A rotor with four plate magazines turns on this part, in quarter and half turns at up to 2.1 rad/s. Datum: rotor axis, z = 0 at the upper face of the upper bearing.
- Two ball bearings, 25 x 37 x 7 mm, are already pressed into a hub. With the tube between their inner rings they form a stack from z = 0 to -33 mm.
- The inner rings end at 28.8 mm diameter, the outer rings begin at 29.2 mm.
- An end washer, 28 mm wide with a 10.5 mm hole, must clamp the stack from below.
- The rotor's disc rests at z = 11.5 mm. It has an 8 mm centre hole and four holes for M5 screws on a 19 mm circle; the screws reach 9 mm below the disc.
- The deck's hole around it is 33 mm.
- Uneven magazines tilt the rotor with 10.5 N m, and this load turns with it.
- Ethanol and spills may reach it. 150 a year.

Bearings and disc must run on one axis, so journal, collar and spigot are turned on one piece of 303 stainless, which is then drilled, tapped and passivated.

The journal is 24.99 mm and slides into the fitted bearings by hand. The tilting load turns with the inner rings, so they don't creep on a sliding fit once they are clamped. For that the journal is 32.5 mm long, 0.5 mm shorter than the stack: the washer then presses on the ring and not on the shaft. An M10 thread, 16 mm deep, takes its screw.

The collar is 28.5 mm wide, so it bears on the inner ring and misses the outer one. It is 11.5 mm high and carries the disc. A 7.96 mm spigot, 6 mm high, centres it, and four M5 threads 11 mm deep hold it. One screw sees at most 10.5 N m / 0.024 m = 440 N.

Under the collar, less the screw holes, the bending stress is 10,500 N mm / 1,330 mm³ = 8 MPa. The bearings set the diameter, not strength.

The model, in build123d:

```python
"""Spindle."""

from math import cos, radians, sin
from build123d import *

PITCH = {3: 0.5, 4: 0.7, 5: 0.8, 6: 1, 8: 1, 10: 1.5}  # M8 is the fine thread
FOOT_H = 3
BASE_T = 8
EDGE = 0.5
WALL_H = 344
OVERHANG_T = 23
DECK_T = 10
Z_BASE = FOOT_H + BASE_T
Z_OVERHANG = Z_BASE + WALL_H
Z_DECK = Z_OVERHANG + OVERHANG_T
Z_FLOOR = Z_DECK + DECK_T
HUB_H = 42
HUB_RECESS = 14.5
HUB_PILOT = 2
BEARING_D = 25
BEARING_B = 7
BEARING_RELIEF = 0.5  # the lower bearing is pressed in by both rings up to the spacer, and stays so far off the hub's shoulder
JOURNAL = BEARING_D - 0.01
COLLAR_D, SPIGOT_D, SPIGOT_H, SPINDLE_CIRCLE, SPINDLE_THREAD = 28.5, 8, 6, 19, (10, 16)
RUN_GAP = 1.5
Z_CARRIER = Z_FLOOR + RUN_GAP
SPACER_L = HUB_H - HUB_PILOT - HUB_RECESS - BEARING_B + BEARING_RELIEF
BEARING_SPAN = SPACER_L + 2 * BEARING_B
SPINDLE_L = BEARING_SPAN - 0.5
UP, DOWN = Rot(0, 0, 0), Rot(180, 0, 0)
ON_FLOOR = (Align.CENTER, Align.CENTER, Align.MIN)
HANGING = (Align.CENTER, Align.CENTER, Align.MAX)


def polar(r, angle):
    return r * cos(radians(angle)), r * sin(radians(angle))


def circle_of(d, count, start=0):
    return [polar(d / 2, start + 360 * k / count) for k in range(count)]


def seats(points, z, way=UP):
    """Places on a level face; way is the side that the screws come from."""
    return [Pos(x, y, z) * way for x, y in points]


def tap(m, places, depth):
    """Blind thread; the core hole goes three pitches deeper."""
    with Locations(*places):
        CounterBoreHole((m - PITCH[m]) / 2, m / 2, depth, depth + 3 * PITCH[m])


with BuildPart() as spindle:
    collar = Z_CARRIER - Z_DECK
    Cylinder(JOURNAL / 2, SPINDLE_L, align=HANGING)
    Cylinder(COLLAR_D / 2, collar, align=ON_FLOOR)
    Cylinder(SPIGOT_D / 2 - 0.02, collar + SPIGOT_H, align=ON_FLOOR)
    ends = spindle.edges().filter_by(GeomType.CIRCLE).sort_by(Axis.Z)
    chamfer([ends[0], ends[-1]], EDGE)
    tap(5, seats(circle_of(SPINDLE_CIRCLE, 4), collar), 11)
    tap(SPINDLE_THREAD[0], [Pos(0, 0, -SPINDLE_L) * DOWN], SPINDLE_THREAD[1])

result = spindle.part
```
